- It holds a 1 g radio receiver in a small flying model and softens landing shocks of about 50 g.
- Datum: centre of the receiver, on the channel floor below it.
- The receiver's flat underside is 10 mm across and 16 mm along the channel; the receiver is 2.4 mm thick. Wires join it at the front end and an aerial at the rear.
- The nylon floor is 10.4 mm wide between its rails. It is flat to 6.5 mm behind the datum, then rises 1.7 mm over 3.5 mm.
- Live battery pins end 5.4 mm above the floor, over the receiver, and must stay clear of it.
- Dry use, with no tools or hardware for this joint.
- 400 a year.

One piece of double-sided foam tape both holds and cushions the receiver, so it needs no screws or clips. At 50 g the receiver pulls with 0.001 × 9.81 × 50 = 0.5 N. Spread over about 95 mm², that is only 5 kPa.

The tape is 1 mm thick. With the 2.4 mm receiver on it, 2.0 mm remains below the live pins. The outline is 8 × 12 mm: 1 mm inside the receiver at each side and 2 mm at each end, so no adhesive shows along the rails or under the wire joints. The pad also ends before the floor rises. Corners of 1 mm radius are less likely to lift. A laser cuts the outline without a die.

The model, in build123d:

```python
"""Receiver pad."""

from build123d import *

RECEIVER = (10, 16, 2.4)
PAD_T = 1

with BuildPart() as pad:
    with BuildSketch():
        RectangleRounded(RECEIVER[0] - 2, RECEIVER[1] - 4, 1)
    extrude(amount=PAD_T)

result = pad.part
```
